- Bottom half of a survey drone's fuselage. It keeps out rain and carries the frames bonded inside.
- Datum: x from the centreline, y aft of the nose tip, z above the floor.
- The upper shell meets it at z 256, with half widths of 94 at y 120, 138 at y 400, 102 at y 800 and 59 at y 1100.
- A nose cap joins at y 20, a tail collar at y 1167.
- Batteries 180 wide stand inside at z 206, from y 420 to 630. The landing gear's seat outside is at z 174, y 432.
- Four M5 leg bolts: x ±48, y 419 and 445.
- Four M4 payload screws: x ±24, y 658 and 690.
- A camera cover, 139 wide, lies flush from y 143.5 to 276.5. A cooling plate, 50 wide and 108 long, is centred at y 1000.
- Frames and blocks inside take the landing and payload loads.
- 120 a year; no laminating and no hardened tools.

This is a large, thin, doubly curved skin, and the frames carry the concentrated loads. ABS sheet formed over a male tool suits that: the tool is one-sided and cheap enough for 120 a year, and the accurate face is the inner one, where the frames are bonded.

The wall is 1.5 mm. The section leans in slightly near the parting, so the shell lifts off its tool. Its edges stop 0.09 mm short of the joint planes at the top and at both ends.

The belly runs between about z 176 and 182 under the batteries, just above the landing gear's seat.

Two openings are routed. The camera's is 140 × 134 mm, which leaves 0.5 mm round the cover, with 1.5 mm corners. The cooling plate's is 52 × 111 mm. The leg bolts get 5.5 mm holes and the payload screws 4.5 mm, all drilled square to the floor from below.

CAD program (CadQuery, mm):

```python
"""Lower shell."""

import math
import cadquery as cq

SEAM = 0.09  # each half shell stands this far off its parting plane
ROUTER_R = 1.5
HULL = [(0, 6, 250, 262), (16, 24, 238, 275), (40, 45, 228, 289), (70, 68, 218, 307), (120, 94, 203, 332), (200, 119, 186, 362), (300, 134, 178, 387), (400, 138, 176, 399),
        (500, 134, 178, 401), (600, 126, 181, 397), (700, 115, 184, 389), (800, 102, 188, 379), (900, 88, 195, 369), (1000, 73, 204, 358), (1100, 59, 213, 347),
        (1200, 49, 220, 336), (1300, 42, 224, 326), (1400, 38, 227, 318), (1500, 36, 228, 312), (1600, 38, 228, 309), (1690, 40, 228, 308), (1750, 40, 228, 308)]
HULL_WALL, WATERLINE = 1.5, 256
FULL_DOWN, LEAN = 2.4, 0.04  # fullness of the section below its widest line; its draft at the partings
NOSE_Y = 20
COLLAR_Y = 1167
BAY_X = 70
BAY_Y = (143, 277)
BELLY_MOUNT_Y = 674
BELLY_HOLES = (48, 32)
BELLY_INSERT_Z = 198
ESC_Y = 1000
COOLING_PLATE = (108, 50, 2)
LEG_Y = 432
LEG_TOP = 174
LEG_BOLT_X = 48
LEG_BOLT_Y = 13
LEG_BOLTS = [(x * LEG_BOLT_X, y * LEG_BOLT_Y) for x in (-1, 1) for y in (-1, 1)]


def sind(a):
    return math.sin(math.radians(a))


def cosd(a):
    return math.cos(math.radians(a))


def steps(a, b, count):
    return [a + (b - a) * k / (count - 1) for k in range(count)]


def faired(rows, stretch=lambda s: s):
    """A smooth function through a table: the first column gives the others."""
    knots = [stretch(row[0]) for row in rows]
    curves = [cq.Edge.makeSpline([cq.Vector(k, value, 0) for k, value in zip(knots, column)], parameters=knots) for column in list(zip(*rows))[1:]]
    return lambda s: [curve.positionAt(stretch(s), mode="parameter").y for curve in curves]


def outline(points):
    """A closed wire of a spline through the points and a straight line back."""
    spline = cq.Edge.makeSpline(points, parameters=list(range(len(points))))
    return cq.Wire.assembleEdges([spline, cq.Edge.makeLine(points[-1], points[0])])


def quadrant(angle, fullness):
    """A point of the unit section, from the side (0) over the crown (90)."""
    c, s = abs(cosd(angle)), abs(sind(angle))
    r = (1 - LEAN) * (c ** fullness + s ** fullness) ** (-1 / fullness) + LEAN / (c + s)
    return r * cosd(angle), r * sind(angle)


def inset_row(table, s, inset):
    """Half width, bottom and top at s, moved in square to the surface."""
    slopes = [(b - a) / 0.2 for a, b in zip(table(s - 0.1), table(s + 0.1))]
    return [size + way * inset * math.hypot(1, slope) for size, slope, way in zip(table(s), slopes, (-1, 1, -1))]


def half_section(point, start):
    """Half a section from the angle start, run on with draft past both ends of its parting."""
    points = [point(start + a) for a in steps(0, 180, 13)]
    past = [points[k] + (points[k] - point(start + a)).normalized() * (points[k] - points[n]).Length for k, n, a in ((0, 1, 0.5), (-1, -2, 179.5))]
    return [past[0], *points, past[1]]


hull_row = faired(HULL, lambda y: math.sqrt(y + 30))
LOWER = 180


def hull_point(y, angle, inset=0):
    """A point of the hull below the waterline."""
    w, belly, _ = inset_row(hull_row, y, inset)
    a, b = quadrant(angle, FULL_DOWN)
    return cq.Vector(w * a, y, WATERLINE + (WATERLINE - belly) * b)


def hull_half(inset, y0, y1):
    count = max(round((y1 - y0) / 36), 7)
    sections = [outline(half_section(lambda a: hull_point(s * s - 30, a, inset), LOWER)) for s in steps(math.sqrt(y0 + 30), math.sqrt(y1 + 30), count)]
    return cq.Workplane(obj=cq.Solid.makeLoft(sections))


FUSELAGE_SPAN = (NOSE_Y - 5, COLLAR_Y + 14)

hull_space = (
    cq.Workplane("XY")
    .box(400, COLLAR_Y - NOSE_Y - 2 * SEAM, WATERLINE - SEAM, centered=(True, False, False))
    .translate((0, NOSE_Y + SEAM, 0))
)

bay_opening = (
    cq.Workplane("XY", origin=(0, sum(BAY_Y) / 2, 0))
    .rect(2 * BAY_X, BAY_Y[1] - BAY_Y[0])
    .extrude(WATERLINE - 20)
    .edges("|Z")
    .fillet(ROUTER_R)
)

cooling_opening = (
    cq.Workplane("XY", origin=(0, ESC_Y, 0))
    .rect(COOLING_PLATE[1] + 2, COOLING_PLATE[0] + 3)
    .extrude(WATERLINE - 20)
    .edges("|Z")
    .fillet(4)
)

leg_holes = (
    cq.Workplane("XY", origin=(0, LEG_Y, LEG_TOP))
    .pushPoints(LEG_BOLTS)
    .circle(5.5 / 2)
    .extrude(14)
)

belly_holes = (
    cq.Workplane("XY", origin=(0, BELLY_MOUNT_Y, BELLY_INSERT_Z - 17))
    .rarray(*BELLY_HOLES, 2, 2)
    .circle(4.5 / 2)
    .extrude(9)
)

result = (
    hull_half(0, *FUSELAGE_SPAN)
    .intersect(hull_space)
    .cut(hull_half(HULL_WALL, *FUSELAGE_SPAN))
    .cut(bay_opening)
    .cut(cooling_opening)
    .cut(leg_holes)
    .cut(belly_holes)
)
```
